- Job: carries the tyre of a small teaching robot on its gearmotor's shaft, and gives a reflective sensor something to count.
- Datum: the wheel's middle plane; plus is outboard.
- Shaft: 3 mm D, 2.5 over the flat, with its end at +4.5. It enters from inboard. The hub has no other support.
- Tyre: rubber, with a bore of 23.3 dia, 5.2 wide, centred on the datum, and 26.2 dia on both sides of that out to ±6.5.
- Sensor: at −6.5, 8.1 below the axis, looking down. It needs an edge at least every 10 mm of travel; the wheel rolls 132 mm a turn.
- Fixed parts to clear: a board and motor cover within radius 10.2, out to −3.5; the cover's front, near the shaft, is at −4.2.
- Loads: 17 N radial, 49 N mm at stall.
- Indoors, dry. 10,000 a year.

The hub has to hold on a plain D shaft, keep a stretched tyre and reflect light, so it is injection moulded in white ABS.

A channel of 24 mm diameter, 5.2 wide, stretches the tyre's bore by 3 %, and 26 mm flanges keep it from walking off. Two slides form the channel.

The bore is 0.05 larger than the shaft. Two small ribs over the flat bite by 0.2 and take up that play. Their outer ends lie level with the web, which backs them. The shaft stops against a 1.2 mm wall at the outer face, round a 2 mm hole. At stall the flat bears about 49 / (1.12² / 3 × 8) = 15 MPa, which ABS stands.

Twelve teeth, 3 wide with gaps about as wide, reach inboard past the sensor and give 24 edges, or 5.5 mm each. Their inner faces are at radius 11.2, 1 mm outside the fixed parts. Six ribs join the boss to the barrel and stiffen the 1.5 mm web.

CAD program (FreeCAD, mm):

```python
"""Hub."""

import math
import FreeCAD as App
import Part
from FreeCAD import Vector

SIDES = 1, -1  # right, left
DRAFT = 1
FINE_DRAFT = 0.6
TRACK = 88
HUB_R = 13
HUB_FACE = 5.7  # outer face, from the wheel's middle
HUB_BACK = -3.8
HUB_DISH = 0.5
HUB_LIP = 1.2
HUB_WEB = 1.5
CHANNEL_R, CHANNEL_W = 12, 5.2
BARREL_R = 10.7
BOSS_R = 3
BOSS_BACK = HUB_BACK + 0.2
HUB_RIBS, HUB_RIB_T, HUB_RIB_H = 6, 1.1, 4.5
HUB_PLAY = 0.05  # on the shaft's diameter
CRUSH, CRUSH_R, CRUSH_L = 0.2, 0.35, 2  # two ribs that the shaft's flat crushes, where the web takes their thrust: bite, round, length
CRUSH_X = 0.6
HUB_EYE_D = 2  # the shaft's end stops round it
TEETH = 12  # for the encoder
TOOTH_W, TOOTH_T, TOOTH_L = 3, 1.6, 4.7
LEAD_IN = 0.3
MOTOR_X = 38.5
SHAFT_D, SHAFT_FLAT, SHAFT_L = 3, 2.5, 10


def rectangle(x, length, width, z):
    a, b = length / 2, width / 2
    corners = [(x - a, -b), (x + a, -b), (x + a, b), (x - a, b), (x - a, -b)]
    return Part.makePolygon([Vector(px, py, z) for px, py in corners])


def drafted_ring(count, radius, length, width, z, depth, draft):
    """Blocks round the Z axis that go down from z and narrow by the draft."""
    inset = 2 * depth * math.tan(math.radians(draft))
    block = Part.makeLoft([
        rectangle(radius, length, width, z),
        rectangle(radius, length - inset, width - inset, z - depth),
    ], True, True)
    return [block.rotated(Vector(0, 0, 0), Vector(0, 0, 1), i * 360 / count) for i in range(count)]


web, dish, channel = HUB_FACE - HUB_DISH - HUB_WEB, HUB_FACE - HUB_DISH, CHANNEL_W / 2
lean, flat, stop = math.tan(math.radians(DRAFT)), SHAFT_FLAT - SHAFT_D / 2, MOTOR_X + SHAFT_L - TRACK / 2

section = [
    (0, BOSS_BACK), (BOSS_R - lean * (web - BOSS_BACK), BOSS_BACK), (BOSS_R, web), (BARREL_R - lean * (web - HUB_BACK), web), (BARREL_R, HUB_BACK),
    (HUB_R - LEAD_IN / 3, HUB_BACK), (HUB_R, -channel), (CHANNEL_R, -channel), (CHANNEL_R, channel), (HUB_R, channel),
    (HUB_R - LEAD_IN / 3, HUB_FACE - LEAD_IN), (HUB_R - LEAD_IN, HUB_FACE), (HUB_R - HUB_LIP, HUB_FACE), (HUB_R - HUB_LIP - HUB_DISH, dish),
    (BOSS_R + HUB_DISH, dish), (BOSS_R, HUB_FACE), (0, HUB_FACE),
]
profile = Part.makePolygon([Vector(x, 0, z) for x, z in section + section[:1]])
hub = Part.Face(profile).revolve(Vector(0, 0, 0), Vector(0, 0, 1), 360)
hub = hub.makeFillet(HUB_WEB / 3, [e for e in hub.Edges if all(abs(v.Z - web) < 1e-4 for v in e.Vertexes)])

# ribs
ribs = drafted_ring(HUB_RIBS, (BOSS_R + BARREL_R) / 2, BARREL_R - BOSS_R + 1, HUB_RIB_T, web, HUB_RIB_H, FINE_DRAFT)
hub = hub.fuse(ribs).removeSplitter()

# encoder teeth
teeth = drafted_ring(TEETH, HUB_R - TOOTH_T / 2 - 0.2, TOOTH_T, TOOTH_W, HUB_BACK, TOOTH_L, DRAFT)
hub = hub.fuse(teeth).removeSplitter()

# 3 mm D shaft
bore_r, bore_flat = (SHAFT_D + HUB_PLAY) / 2, flat + HUB_PLAY / 2
half = math.sqrt(bore_r**2 - bore_flat**2)
right, left = Vector(half, bore_flat, BOSS_BACK), Vector(-half, bore_flat, BOSS_BACK)
bore = Part.Wire([
    Part.Arc(left, Vector(0, -bore_r, BOSS_BACK), right).toShape(),
    Part.LineSegment(right, left).toShape(),
])
hub = hub.cut(Part.Face(bore).extrude(Vector(0, 0, stop - BOSS_BACK))).removeSplitter()

# lead-in for the shaft's flat
hub = hub.makeChamfer(LEAD_IN, [
    e for e in hub.Edges
    if isinstance(e.Curve, Part.Line) and all(abs(v.Z - BOSS_BACK) < 1e-4 for v in e.Vertexes)
])

# crush ribs
crush = []
for s in SIDES:
    x, y, z = s * CRUSH_X, flat + CRUSH_R - CRUSH, stop - CRUSH_L
    crush.append(Part.makeCylinder(CRUSH_R, CRUSH_L, Vector(x, y, z)))
    crush.append(Part.makeCone(CRUSH_R / 3, CRUSH_R, 2 * LEAD_IN, Vector(x, y, z - 2 * LEAD_IN)))
hub = hub.fuse(crush).removeSplitter()

hub = hub.cut(Part.makeCylinder(HUB_EYE_D / 2, HUB_FACE - stop, Vector(0, 0, stop))).removeSplitter()

result = hub
Part.show(result)
```
